- Lower half of a lockable elbow joint on a therapy machine's arm; it carries the forearm tube.
- Datum: the joint's plane, on the elbow's axis.
- Above: an aluminium half, 31.75 mm across, with a ring of 72 V-shaped face teeth, 60°, outside a 20 mm bore.
- Pin: a 19.92 mm journal crosses the joint and ends on a shoulder 20 mm below the datum, then an M10 stud 15 mm long. A clamp pulls it upward.
- Forearm: flat oval aluminium tube, 31.75 mm along the axis × 15.9 mm, its middle 62 mm below the datum. Its end is coped to a 31.75 mm cylinder.
- Load: 52 N at up to 373 mm from the elbow's axis, in any direction.
- Output: 200 a year.

The forearm tube is aluminium and coped for a 31.75 mm cylinder, so the post is a length of 31.75 mm 6061 bar, and the tube is welded to it. It ends 82 mm below the joint, which leaves 4 mm under the tube for the weld.

The pin's seat is bored 20 mm across and 20 mm deep, with an M10 thread 17 mm deep beneath it. The thread's pilot stops 4.6 mm above the tube, so the metal behind the weld is solid. The limb bends the post with 52 × 0.373 = 19 N m. Round the 20 mm bore that is 7 N/mm², which even aluminium softened by welding carries.

Seat and thread are made in one chucking from the joint face. Then 72 V grooves are milled across that face; they give 5° steps and take the 19 N m by shape. Their roots run toward the axis, so the teeth bear along their whole length.

The model, in build123d:

```python
"""Elbow post. The origin lies on the elbow's axis, 53 mm above the joint's plane; z points up."""

import math
from build123d import *

PITCH = {2: 0.4, 3: 0.5, 4: 0.7, 5: 0.8, 6: 1.0, 8: 1.25, 10: 1.5, 12: 1.75}
TAP_DRILL = {2: 1.6, 3: 2.5, 4: 3.3, 5: 4.2, 6: 5.0, 8: 6.8, 10: 8.5, 12: 10.2}
PILOT_PITCHES = 3  # a blind hole is drilled so many pitches deeper than its thread
LEAD_IN = 0.5  # the chamfer on what is put together
ELBOW_D = 31.75
ELBOW_JOINT = -53
ELBOW_BOTTOM = -135
SPIGOT_D = 20
SPIGOT_SEAT = 20
SPIGOT_STUD_DEPTH = 17
ELBOW_TEETH = 72
TOOTH_ANGLE = 60
TOOTH_TIP = 0.3


def profile(*corners):
    """A turned piece's half section from corners (diameter, z) or (diameter, z, chamfer), as points (radius, z)."""
    plain, points = [Vector(c[0] / 2, c[1]) for c in corners], []
    for k, corner in enumerate(corners):
        beside = (plain[k - 1], plain[(k + 1) % len(plain)])
        points += [plain[k] + (p - plain[k]).normalized() * corner[2] for p in beside] if len(corner) > 2 else [plain[k]]
    return [(p.X, p.Y) for p in points]


def turned(points):
    with BuildSketch(Plane.XZ) as half:
        Polygon(*points, align=None)
    revolve(half.sketch, Axis.Z)


def rod(d, z0, z1, mode=Mode.ADD):
    with Locations((0, 0, (z0 + z1) / 2)):
        Cylinder(d / 2, abs(z1 - z0), mode=mode)


def bored(d, z0, z1):
    rod(d, z0, z1, Mode.SUBTRACT)


def tapped(size, depth):
    """A blind thread that goes down from the present locations, with its deeper pilot hole."""
    bored(size, 0, -depth)
    bored(TAP_DRILL[size], 0, -depth - PILOT_PITCHES * PITCH[size])


SPIGOT_ROOT = ELBOW_JOINT - SPIGOT_SEAT
ELBOW_POST_PROFILE = profile((0, ELBOW_BOTTOM), (ELBOW_D, ELBOW_BOTTOM, 1), (ELBOW_D, ELBOW_JOINT + TOOTH_TIP, LEAD_IN), (SPIGOT_D, ELBOW_JOINT + TOOTH_TIP, LEAD_IN),
                             (SPIGOT_D, SPIGOT_ROOT), (0, SPIGOT_ROOT))
TOOTH_SLOPE = math.tan(math.pi / 2 / ELBOW_TEETH) / math.tan(math.radians(TOOTH_ANGLE / 2))  # how the teeth's roots sink with the radius


def face_tooth_gap():
    """One V groove of the elbow's face teeth along +x, down from the joint's plane; its root runs toward the axis."""
    frames = []
    for r in (SPIGOT_D / 2 - 0.5, ELBOW_D / 2 + 0.5):
        root, top = -r * TOOTH_SLOPE, TOOTH_TIP + 0.02
        half = (top - root) * math.tan(math.radians(TOOTH_ANGLE / 2))
        with BuildSketch(Plane.YZ.offset(r)) as frame:
            Polygon((0, root), (half, top), (-half, top), align=None)
        frames.append(frame.sketch)
    with BuildPart() as gap:
        loft(frames, ruled=True)
    return gap.part


gap = Pos(0, 0, ELBOW_JOINT) * face_tooth_gap()
with BuildPart() as post:
    turned(ELBOW_POST_PROFILE)
    with Locations((0, 0, SPIGOT_ROOT)):
        tapped(10, SPIGOT_STUD_DEPTH)
    with PolarLocations(0, ELBOW_TEETH):
        add(gap, mode=Mode.SUBTRACT)

result = post.part
```
